- Pivot of a derailleur's sprung chain cage. It turns with the cage through 155° and holds it on.
- Datum: wheel-side end face of a fixed barrel, 28.5 mm long.
- At the far end the barrel has a 10 mm hole, from 25 to 28.5 mm; the bolt runs in it. Allow 0.3 mm of total end float.
- The cage plate lies 0.15 mm outside the datum face. It is 1.5 mm thick with a 2 mm collar toward the barrel, tapped M7 x 0.75.
- A bearing ring, 2.8 mm thick with an 8.6 mm bore, lies on the plate and must be clamped by the bolt.
- A coil spring surrounds the bolt; its inside shrinks to 10.8 mm.
- The chain runs just beyond the plate, so nothing may protrude there.
- Side load at the far bearing: 80 N. Greased; the outer end sees rain. 200,000 a year.

Clamping the ring while leaving the barrel free is a matter of one length. The journal measures 28.5 + 0.3 − 2.8 = 26.0 mm from head to shoulder. Its shoulder presses the ring onto the plate, and the head then stands 0.3 mm clear in total.

The journal is 9.9 mm, with 0.1 mm play in the barrel and 0.45 mm all round to the wound spring. An 11.5 mm head overlaps the hole by 0.75 mm. The M7 thread is 4.3 mm long and ends flush with the plate's far face. It goes in free of grease, with thread locker, since the barrel drags on the bolt both ways as the cage swings.

If the clamp worked loose, 80 N at 25 mm would bend the 6.1 mm thread core at about 90 MPa. The bolt is headed from 23MnB4, thread rolled, hardened to class 10.9 for the running surface, and blackened. A 6 mm hexagon socket, 4 mm deep, keeps the head only 2.2 mm high.

The model, in CadQuery:

```python
"""Pivot bolt. Z = 0 is the underside of the head and Z points away from the wheel; the barrel's datum face lies at Z = -28.65."""

import math

import cadquery as cq

SHEET = 1.5
BARREL_H = 28.5
JOURNAL = 10
PIVOT_HEAD_D, PIVOT_HEAD_H = 11.5, 2.2
SOCKET_AF, SOCKET_DEPTH, SOCKET_MOUTH = 6, 4, 8  # for an ISO 2936 key
PIVOT_THREAD = 7
PIVOT_PLAY = 0.1
END_FLOAT = 0.15
COVER_H = 2.8
JOURNAL_L, PIVOT_THREAD_L = BARREL_H + 2 * END_FLOAT - COVER_H, COVER_H + SHEET

bolt = (
    cq.Workplane("XY")
    .circle(PIVOT_HEAD_D / 2)
    .extrude(PIVOT_HEAD_H)
    .faces(">Z")
    .edges()
    .chamfer(0.6)
    .faces("<Z")
    .workplane()
    .circle((JOURNAL - PIVOT_PLAY) / 2)
    .extrude(JOURNAL_L)
    .faces("<Z")
    .workplane()
    .circle(PIVOT_THREAD / 2)
    .extrude(PIVOT_THREAD_L)
    .faces("<Z")
    .edges()
    .chamfer(0.5)
)

socket = (
    cq.Workplane("XY", origin=(0, 0, PIVOT_HEAD_H))
    .polygon(6, SOCKET_AF / math.cos(math.pi / 6))
    .extrude(-SOCKET_DEPTH)
)
mouth = cq.Solid.makeCone(
    SOCKET_AF / 2 - 0.1, SOCKET_MOUTH / 2, 0.6, pnt=cq.Vector(0, 0, PIVOT_HEAD_H - 0.6)
)

result = bolt.cut(socket).cut(cq.Workplane(obj=mouth))
```
